Design the bearing between a skateboard truck's swinging arm and its baseplate. Both are aluminium and must never touch. The datum is the centre of the arm's round tip.

The tip is a hemisphere of 11 mm diameter running into an 11 mm cylinder, and its powder coat adds about 0.16 mm to the diameter. The baseplate has a blind 16 mm bore whose mouth lies 5.5 mm above the datum. The bore ends in a 118° drill point, 8.8 mm below the datum.

The arm turns and also sways 8.6° each way. It presses down with about 1,000 N under a heavy rider and 2,700 N in a hard landing. Grit and water get in, so riders must be able to prise out a worn one, yet it mustn't drop out while the truck is apart. 60,000 a year.

A soft, tough plastic keeps the metals apart and forgives grit, so I take hard polyurethane, about 95A, injection moulded. Under the rider the pressure is about 1,000 N / 95 mm² = 10.5 MPa. The socket backs the cup all round, but wear and landings need testing.

The bed is round and 11.6 mm across. Pressing the cup in closes part of that 0.6 mm and the coating takes another 0.16, so the arm still runs free. The tip rests on the floor, so it has no end play.

Above the bed the bore flares by 10° a side, to 13.6 mm at the mouth, because the arm sways 8.6°. The flare also lets the mould's core draw out.

Outside, the cup widens from 16 to 16.5 mm at the lip and wedges in the bore without glue. Its end is cut flat 1 mm short of the drill point. The wall is 2.3 mm under the tip and 2.0 at its thinnest against the drill point's cone; above the bed it thins from 2.4 to 1.4 at the lip.

CAD program (CadQuery, mm):

```python
"""Pivot cup. From the pivot's centre: the tip rests in its bed, the mouth flares, and it widens outside so that it wedges in the socket."""

from math import cos, radians, sin, tan
import cadquery as cq

PIVOT_D = 11
SOCKET_D, SOCKET_MOUTH, SOCKET_TIP, DRILL_POINT = 16, 5.5, 8.8, 118  # mouth and tip from the pivot's centre
CUP_GRIP, CUP_FLAT = 0.5, 1  # the cup wedges in the socket; the flat stands off the drill's point
CUP_PLAY = 0.6  # across the free cup: the socket takes 0.3 of it, and the pivot's powder coat 0.16
CUP_FLARE = 10  # degrees a side: the pivot sways 8.6 at full steer
SOCKET_FLOOR = SOCKET_TIP - SOCKET_D / 2 / tan(radians(DRILL_POINT / 2))

BED_R = (PIVOT_D + CUP_PLAY) / 2


def bed(angle):
    """Point of the bed's arc, by its angle from the horizontal."""
    return BED_R * cos(radians(angle)), CUP_PLAY / 2 + BED_R * sin(radians(angle))


bed_x, bed_z = bed(-CUP_FLARE)
mouth_x = bed_x + (SOCKET_MOUTH - bed_z) * tan(radians(CUP_FLARE))
flat_x = CUP_FLAT * tan(radians(DRILL_POINT / 2))

result = (
    cq.Workplane("XZ")
    .moveTo(0, CUP_PLAY / 2 - BED_R)
    .threePointArc(bed(-(90 + CUP_FLARE) / 2), (bed_x, bed_z))
    .lineTo(mouth_x, SOCKET_MOUTH)
    .lineTo((SOCKET_D + CUP_GRIP) / 2, SOCKET_MOUTH)
    .lineTo(SOCKET_D / 2, -SOCKET_FLOOR)
    .lineTo(flat_x, CUP_FLAT - SOCKET_TIP)
    .lineTo(0, CUP_FLAT - SOCKET_TIP)
    .close()
    .revolve(360, (0, 0, 0), (0, 1, 0))
)
```
